- One of the two steel faces of a slip clutch, through which a pilot can overpower a servo.
- Datum: the face of a 13 mm collar on the shaft; distances run toward the drum.
- Shaft: 9.96 mm journal, with a 3 mm cross hole 3 mm from the collar.
- A friction lining, 35 by 22 mm, fixed to the drum, presses at 7.5 mm. It runs dry and needs a flat, ground steel face.
- Room: the drum's pocket is 36 mm across. Up to 0.7 mm from the collar the disc is inside a bearing hub's 22 mm bore.
- Load: 500 N axially, and 2.5 N m, half the clutch's torque.
- Must turn with the shaft without slack. Yearly need: 800.

The axial load has to go from a wide lining to a narrow collar. That gives a flanged shape: a 35 mm disc, 2.5 mm thick, on an 18 mm hub that rests on the collar. The lining pushes at a mean radius of 14.25 mm, 5.25 mm outside the hub. Bending at the hub is about 45 MPa, which stainless 303 carries easily.

The hub is also long enough for a 3 mm spring pin through disc and shaft. At 2.5 N m each side of the pin takes about 250 N, and it leaves no slack when the drive reverses.

The disc is turned with its 10 mm bore reamed, then cross-drilled. The friction face is then ground flat. Stainless steel keeps that face free of rust without a coating that would wear off and change the friction.

The model, in FreeCAD:

```python
"""Drive disc. The collar's face lies at z = -9.5, and the drum is toward -z."""

import FreeCAD as App
import Part
from FreeCAD import Vector

LEAD_IN = 0.4
WEB_REAR = -18
SHAFT_D = 10
COLLAR_FRONT = -9.5
DISC_D = 35
DISC_T = 2.5
DISC_HUB_D = 18
DISC_PIN_Z = -12.5
PIN_D = 3
LINING_T = 1
DISC_FACE = WEB_REAR + LINING_T


def disc(d, start, end):
    """A round step between two heights."""
    return Part.makeCylinder(d / 2, end - start, Vector(0, 0, start))


def cross_hole(d, z, length):
    return Part.makeCylinder(d / 2, length, Vector(-length / 2, 0, z), Vector(1, 0, 0))


def rims(piece, *places):
    """The round edges about the piece's axis at the given (diameter, height)."""
    rounds = [e for e in piece.Edges if isinstance(e.Curve, Part.Circle)]
    return [e for e in rounds if any(abs(2 * e.Curve.Radius - d) < 0.005 and (e.Curve.Center - Vector(0, 0, z)).Length < 0.005 for d, z in places)]


drive = disc(DISC_D, DISC_FACE, DISC_FACE + DISC_T)
drive = drive.fuse(disc(DISC_HUB_D, DISC_FACE + DISC_T, COLLAR_FRONT)).removeSplitter()
drive = drive.cut(disc(SHAFT_D, DISC_FACE - 1, COLLAR_FRONT + 1))
drive = drive.makeChamfer(LEAD_IN, rims(drive, (SHAFT_D, COLLAR_FRONT), (DISC_HUB_D, COLLAR_FRONT)))
drive = drive.cut(cross_hole(PIN_D, DISC_PIN_Z, DISC_HUB_D + 2))

result = drive
Part.show(result)
```
